The electrics cabinet at the rear of a laboratory furnace needs a right wall, which also carries the door's hinges. Sizes are from the frame's outer side face, the rear face of a 60 mm post, and the top of the bottom rail.
- The wall fits between bottom and top rails, 1335 mm apart, and is fixed to the post's rear face. A slot there, 15 mm in, takes M6 nuts at any height.
- The door's outer face is 162 mm behind the post and its edge 43 mm in. It weighs 5.5 kg and is 514 mm wide.
- Two hinges lie on the wall's rear face, with M4 screws 25.5 mm in, at heights of 455, 485, 1167 and 1197 mm.
- A fixed panel below the door takes M4 screws 22 mm in, at 40 and 276 mm.
- Screws are driven from behind, with no access to nuts.
- Exposed metal is earthed through an M5 ring terminal.
- 30 machines a year, one each.

The wall must close the side and hold a door on its rear edge. I laser-cut it from 1.2 mm DC01 steel, fold it and powder-coat it. Three bends make a channel 1334 mm high, which leaves 1 mm of play between the rails.

A 30 mm flange lies on the post, with four 6.6 mm holes over its slot. The side is 162 mm deep, so the 40 mm rear flange is level with the door's face and stops 3 mm from its edge. A 20 mm lip turned inward stiffens that free edge, where the hinges pull. The rear flange hides the four post screws from a straight driver, so an angled hex key turns them inside the channel, before the door and the lower panel go on.

The pull is small: 5.5 × 9.81 × 258 / 712 = 20 N at each hinge. Still, 1.2 mm of sheet is too thin for a useful M4 thread, so six 5.4 mm holes take pressed-in nuts, four for the hinges and two for the lower panel. They also need no hand inside. A 5 mm hole takes the M5 earth stud.

The part in FreeCAD (millimetres):

```python
"""Right cabinet side. The frame's outer side face is x = 300, the post's rear face y = 470 and the top of the bottom rail z = 0."""

import math

import FreeCAD as App
import Part
from FreeCAD import Vector

UP = Vector(0, 0, 1)
BACK = Vector(0, 1, 0)
FRONT = Vector(0, -1, 0)
SIDES = (-1, 1)
CLEAR = {3: 3.4, 4: 4.5, 5: 5.5, 6: 6.6, 8: 9}
CLINCH = {3: (4.2, 6.3, 1.5), 4: (5.4, 7.9, 2)}  # shank, body, height
STUD_D = 5
BAR = 60
HALF = BAR / 2
SLOT = 15
FRAME_X = 300
SIDE_X = FRAME_X - HALF
BASE_Z = 130  # a frame member's centre line, as are MID_POST_Y and EAVE_Z; BASE_Z, EAVE_Z, DECK and DOOR_Z are heights from the floor
MID_POST_Y = 440
EAVE_Z = 1525
DECK = BASE_Z + HALF
PANEL_T = 1.2
CABINET_FRONT, CABINET_BACK = MID_POST_Y + HALF, 632
CABINET_H = EAVE_Z - HALF - DECK
CABINET_SCREWS = (100, 480, 860, 1240)
JAMB_X = 260
RIM = 20
DOOR_X = 257
DOOR_Z = 480
DOOR_HINGES = (150, 862)
HINGE_X = (JAMB_X + DOOR_X) / 2
REAR_PANEL_SCREWS = [(278, z) for z in (40, 276)]
SIDE_EARTH = (280, 360)
HINGE_SCREWS = [(16, s * 15) for s in SIDES]


def at_y(y, points):
    return [Vector(x, y, z) for x, z in points]


def rods(diameter, points, way, length):
    return [Part.makeCylinder(diameter / 2, length, p, way) for p in points]


def outline(points):
    """A polygon of (u, v) or (u, v, corner radius), the rounded corners being square."""
    corners = [Vector(p[0], p[1], 0) for p in points]
    bends = []
    for i, point in enumerate(points):
        corner = corners[i]
        radius = point[2] if len(point) == 3 else 0
        before = (corners[i - 1] - corner).normalize() * radius
        after = (corners[(i + 1) % len(corners)] - corner).normalize() * radius
        middle = corner + (before + after) * (1 - math.sqrt(0.5))
        bends.append((corner + before, middle, corner + after))
    edges = []
    for i, point in enumerate(points):
        start, middle, end = bends[i]
        edges.append(Part.makeLine(bends[i - 1][2], start))
        if len(point) == 3:
            edges.append(Part.Arc(start, middle, end).toShape())
    return Part.Face(Part.Wire(edges))


def cabinet_hinge_screws():
    """Heights from the top of the bottom rail."""
    return [(HINGE_X + x, DOOR_Z - DECK + z + dz) for z in DOOR_HINGES for x, dz in HINGE_SCREWS]


# The sheet's section, with bends of one thickness inside radius
inside = PANEL_T
outside = inside + PANEL_T
section = outline([
    (SIDE_X, CABINET_FRONT),
    (FRAME_X, CABINET_FRONT, outside),
    (FRAME_X, CABINET_BACK, outside),
    (JAMB_X, CABINET_BACK, outside),
    (JAMB_X, CABINET_BACK - RIM),
    (JAMB_X + PANEL_T, CABINET_BACK - RIM),
    (JAMB_X + PANEL_T, CABINET_BACK - PANEL_T, inside),
    (FRAME_X - PANEL_T, CABINET_BACK - PANEL_T, inside),
    (FRAME_X - PANEL_T, CABINET_FRONT + PANEL_T, inside),
    (SIDE_X, CABINET_FRONT + PANEL_T),
])
side = section.extrude(UP * (CABINET_H - 1))

holes = rods(CLEAR[6], at_y(CABINET_FRONT, [(SIDE_X + SLOT, z) for z in CABINET_SCREWS]), BACK, PANEL_T)
holes += rods(CLINCH[4][0], at_y(CABINET_BACK, REAR_PANEL_SCREWS), FRONT, PANEL_T)
holes += rods(STUD_D, at_y(CABINET_BACK, [SIDE_EARTH]), FRONT, PANEL_T)
holes += rods(CLINCH[4][0], at_y(CABINET_BACK, cabinet_hinge_screws()), FRONT, PANEL_T)

result = side.cut(holes)
Part.show(result)
```
